One end of a sanding sheet, 0.2 to 0.6 mm thick, must be clamped on a sander's orbiting plate and freed by a finger with less than 30 N. From the plate's centre and its top face, the part turns at one end in an eye 2.9 mm wide at x -37.5, y 50 to 55, its axis 4.5 mm up, and at the other round a 7.8 mm post at x -32.3, y -50.3, under a cover 5.8 mm up; it presses the sheet on the face along x -46.5, behind a 0.7 mm bead. Its lever rests 3.25 mm up at x 16, y -53.6, beneath a hook 5.8 mm up, is freed over a 7.4 mm wall, takes a soft finger cap, and stays inside the pad's edge at y -57 when latched; 200,000 are needed a year.

Pivot, pressure bar, spring and lever can all be one wire, which keeps the orbiting mass low. It is 2.5 mm spring steel, bent on a CNC machine, zinc plated and then baked at about 200 °C within four hours, because hydrogen from the plating could otherwise crack the wire while it stands latched under load. All seven bends have a radius of 5.2 mm, so one tool makes them, and the inside of the bend at the post just clears its 3.9 mm radius.

The long span is cranked 9 mm out from the turning axis, while the finger pulls about 75 mm from it: a leverage of about 8. The lever rises 9 mm before it turns into a sloping 16 mm handle, which brings the finger above the latch.

The shape here is the latched one. The wire is bent with its span sagging and its lever splayed 8 degrees, so latching loads it. I estimate 20 to 23 N at the finger and up to 1,060 MPa over the catch with thick paper; both are to be tested.

CAD program (FreeCAD, mm):

```python
"""Clamp wire, latched. x and y are from the plate's centre; the plate's top face lies at z = 11.5 (DECK)."""

import math
import FreeCAD as App
import Part
from FreeCAD import Vector

PAD_W = 114
PAD_T = 6
PUNCH_T = 2.5
PLATE_Z = PUNCH_T + PAD_T
PLATE_T = 3
DECK = PLATE_Z + PLATE_T
WIRE_D, WIRE_R, WIRE_Z = 2.5, 5.2, 16
PIVOT = (-32.3, -50.3)
JOURNAL_X, SPAN_X, SPAN_Y, JOG = PIVOT[0] - WIRE_R, -46.5, (-39.6, 42.5), 65
RISER_X, RISER_TOP, HANDLE_L, HANDLE_SLOPE, LEVER_IN = 26, 25, 16, 34, 2.2
HANDLE_WAY = Vector(
    math.cos(math.radians(HANDLE_SLOPE)) * math.cos(math.radians(LEVER_IN)),
    math.cos(math.radians(HANDLE_SLOPE)) * math.sin(math.radians(LEVER_IN)),
    math.sin(math.radians(HANDLE_SLOPE)),
)
CATCH_T = 2.1


def tan(degrees):
    return math.tan(math.radians(degrees))


EDGE_Y = PAD_W / 2
CATCH_Y = CATCH_T - EDGE_Y
LEVER_Y = PIVOT[1] - WIRE_R * tan(45 + LEVER_IN / 2)  # where the lever's line crosses the crank's axis


def wire_corners():
    """The clamp wire from its tip to its handle; each corner is bent to WIRE_R."""
    span_z = DECK + WIRE_D / 2
    run = math.hypot(JOURNAL_X - SPAN_X, WIRE_Z - span_z) / tan(JOG)
    crank = [
        (JOURNAL_X, -CATCH_Y - 0.1, WIRE_Z),
        (JOURNAL_X, SPAN_Y[1] + run, WIRE_Z),
        (SPAN_X, SPAN_Y[1], span_z),
        (SPAN_X, SPAN_Y[0], span_z),
        (JOURNAL_X, SPAN_Y[0] - run, WIRE_Z),
        (JOURNAL_X, LEVER_Y, WIRE_Z),
    ]
    foot = Vector(RISER_X, LEVER_Y + (RISER_X - JOURNAL_X) * tan(LEVER_IN), WIRE_Z)
    knee = Vector(foot.x, foot.y, RISER_TOP)
    return [*(Vector(*p) for p in crank), foot, knee, knee + HANDLE_WAY * HANDLE_L]


def bent_path(points, radius):
    """A wire through the points, with an arc of the given radius at each inner corner."""
    edges = []
    start = points[0]
    for before, corner, after in zip(points, points[1:], points[2:]):
        back = (before - corner).normalize()
        ahead = (after - corner).normalize()
        half = back.getAngle(ahead) / 2
        bend_start = corner + back * (radius / math.tan(half))
        bend_end = corner + ahead * (radius / math.tan(half))
        bend_mid = corner + (back + ahead).normalize() * (radius / math.sin(half) - radius)
        edges.append(Part.LineSegment(start, bend_start).toShape())
        edges.append(Part.Arc(bend_start, bend_mid, bend_end).toShape())
        start = bend_end
    edges.append(Part.LineSegment(start, points[-1]).toShape())
    return Part.Wire(edges)


corners = wire_corners()
path = bent_path(corners, WIRE_R)
profile = Part.Wire(Part.makeCircle(WIRE_D / 2, corners[0], Vector(0, -1, 0)))
result = path.makePipeShell([profile], True, False)
Part.show(result)
```
